- Brings hot oil from a header to a spray module below it.
- Both ends enter compression fittings for 9.5 mm tube that face the same way, horizontally outward.
- Datum: the tube stop in the header's fitting. The module's tube stop lies 69 mm further out and 109 mm lower. Each fitting reaches 11 mm beyond its stop.
- A sheet screen stands 148 mm out from the datum.
- As it warms, the header shifts up to 1.5 mm sideways against the module.
- Canola oil at 160 °C, 6 bar at most.
- Eight per machine, so 48 a year. Must come off with two spanners.

Since both fittings face outward, the line has to leave one, turn down and come back into the other: a U in one plane. It runs 120 mm out, 109 mm down and 51 mm back, with two bends of 24 mm radius, about 2.5 diameters.

The lower leg sets how far out it goes. Past the fitting's nut it keeps 16 mm of straight tube before the bend, so the ferrule grips round tube. The outside still clears the screen by 23 mm.

The tube is 304, 9.5 × 1 mm. It stands the heat, and at 6 bar its hoop stress is only 0.6 × 7.5 / 2 = 2.3 MPa. The 260 mm between stops lets the header's 1.5 mm shift go into bending and twist. One bent piece has no joints except its two ends.

The model, in build123d:

```python
"""Feed tube. The origin is on the header's axis, 52 mm inward of the datum; -X points outward and +Y up."""

from build123d import *

FLOOR_T = 4
BEAM = (60, 60, 4)
NOZZLE_Z = 480
UPPER_Y = (-50, 11)
PAD_T = 10
INLET_Z = 47
FEED_D = 9.5
FEED_WALL = 1
FEED_R = 24
FEED_OUT = 172
FITTING_L = 20
MODULE_OFFSET, ARRAY_BEAM_Z = BEAM[0] / 2 + PAD_T + UPPER_Y[1], NOZZLE_Z + 92
HEADER = (40, 40, 4)
BOSS_L = 12
HEADER_Z = ARRAY_BEAM_Z + BEAM[1] / 2 + PAD_T + FLOOR_T + HEADER[1] / 2
FEED_PATH = [(-HEADER[0] / 2 - BOSS_L - FITTING_L, 0), (-FEED_OUT, 0), (-FEED_OUT, NOZZLE_Z + INLET_Z - HEADER_Z), (UPPER_Y[0] - MODULE_OFFSET - FITTING_L, NOZZLE_Z + INLET_Z - HEADER_Z)]

with BuildPart() as part:
    with BuildLine():
        FilletPolyline(*FEED_PATH, radius=FEED_R)
    with BuildSketch(Plane.YZ.offset(FEED_PATH[0][0])):
        Circle(FEED_D / 2)
        Circle(FEED_D / 2 - FEED_WALL, mode=Mode.SUBTRACT)
    sweep()

result = part.part
```
